A chain drive under a carriage's chuck plate needs a pan against mud, and hands must not reach into it from below. Datum: the rod's axis and the plate's underside; y is rearward, in mm.

- Large sprocket on the datum axis: chain radius 61.
- Motor bracket centred at y = 137, adjustable by -1 to +6. It is 126 wide and reaches 63 behind its centre. Its bolt heads end 67.2 below the plate.
- Room: a frame plate at y = -66, guide columns at y = 218, ledges at x = ±94.
- Six M6 screws at x = ±80, y = -50, 20 and 160.
- The rod passes down through the pan, and its 33 mm screw point can be drawn up into it.
- An M5 sensor stands upright at x = 39, y = 0, clamped between two nuts.
- It comes off for chain service. 100 a year.

The pan carries only itself and a small sensor, so 1.5 mm DC01, laser cut and folded, is enough.

The bracket sets the section. Side walls at ±67 mm leave 3 mm beside it and over 5 mm beside the chain. The floor, 70 mm down, clears the bolt heads by 1.3 mm. Flanges reach out to ±90 mm, short of the ledges, and lie flat against the plate with six 6.6 mm holes.

End walls are folded up from the floor. The front one stands about 1 mm behind the frame plate. The rear one clears the bracket by nearly 2 mm at the far end of its adjustment, and stays about 9 mm ahead of the columns. Both stop 10 mm below the chuck plate, so the ends aren't sealed.

A 36 mm hole lets rod and screw point through. A 5.3 mm hole beside it holds the sensor, so sensor and pan come away together.

With no rod in it, a plain 36 mm hole would let fingers through to the chain, which runs only 28 mm outside the hole's edge. So a collar of 40 x 2 mm mild steel tube, 12 mm high, stands upright on the floor round the hole. It is welded on its outside, which keeps the bore clear for the screw point. The chuck's spindle is 40 mm across and ends 54 mm below the plate, so the collar stops 2.5 mm under it and shuts the way to the chain.

CAD program (OpenSCAD, mm):

```openscad
// Chain pan. Its origin lies on the rod.

$fn = 96;

COVER_T = 1.52;
CLEAR_6 = 6.6;
ROD_Y = -270;
COUNT_R = 39;
COUNT_PROBE = 5;
CAGE_X = 80;
CAGE_SCREWS = [-320, -250];
PAN_SCREW_Y = -110;
PAN_Y = [-329.5, -66];
PAN_Z = -70;
SIDES = [-1, 1];

t = COVER_T;
x = 67;
rim = PAN_Z + t + 12;  // the collar's top, 2.5 under the spindle's end, keeps fingers from the chain
eps = 0.01;


function way(a, b) = (b - a) / norm(b - a);

// One face of a right-angled bend at p, from direction a to direction b.
function bend(p, a, b, side, t, r) =
    let (
        middle = r + t / 2,
        centre = p + (b - a) * middle,
        radius = middle - side * sign(cross(a, b)) * t / 2,
        steps = $fn / 4
    )
    [for (i = [0:steps]) centre + radius * (a * sin(90 * i / steps) - b * cos(90 * i / steps))];

// One face of the sheet: side 1 is left of the line, -1 is right of it.
function face(points, side, t, r) =
    let (
        last = len(points) - 1,
        a = way(points[0], points[1]),
        b = way(points[last - 1], points[last])
    )
    [
        points[0] + side * t / 2 * [-a.y, a.x],
        for (i = [1:last - 1])
            each bend(points[i], way(points[i - 1], points[i]), way(points[i], points[i + 1]), side, t, r),
        points[last] + side * t / 2 * [-b.y, b.x]
    ];

// The section of a sheet of thickness t whose middle runs through the points, with inside radius t.
module folded(points, t) {
    right = face(points, -1, t, t);
    polygon(concat(face(points, 1, t, t), [for (i = [len(right) - 1:-1:0]) right[i]]));
}

module pan() {
    translate([0, PAN_Y[1] - ROD_Y, 0])
        rotate([90, 0, 0])
            linear_extrude(PAN_Y[1] - PAN_Y[0])
                folded([
                    [-90, -t / 2], [-x, -t / 2], [-x, PAN_Z + t / 2],
                    [x, PAN_Z + t / 2], [x, -t / 2], [90, -t / 2]
                ], t);
}

module end_wall(e, y) {
    rotate([90, 0, 90])
        linear_extrude(2 * (x - 3 * t), center = true)
            folded([
                [y - e * t, PAN_Z + t / 2],
                [y + e * 3 * t, PAN_Z + t / 2],
                [y + e * 3 * t, -10]
            ], t);
}

difference() {
    union() {
        pan();
        for (i = [0, 1])
            end_wall(SIDES[i], PAN_Y[i] - ROD_Y);
        translate([0, 0, PAN_Z])
            cylinder(d = 40, h = rim - PAN_Z);
    }

    translate([0, 0, PAN_Z - eps])
        cylinder(d = 36, h = rim - PAN_Z + 2 * eps);

    translate([COUNT_R, 0, PAN_Z - eps])
        cylinder(d = COUNT_PROBE + 0.3, h = t + 2 * eps);

    for (s = SIDES, y = [CAGE_SCREWS[0], CAGE_SCREWS[1], PAN_SCREW_Y])
        translate([s * CAGE_X, y - ROD_Y, -t - eps])
            cylinder(d = CLEAR_6, h = t + 2 * eps);
}
```
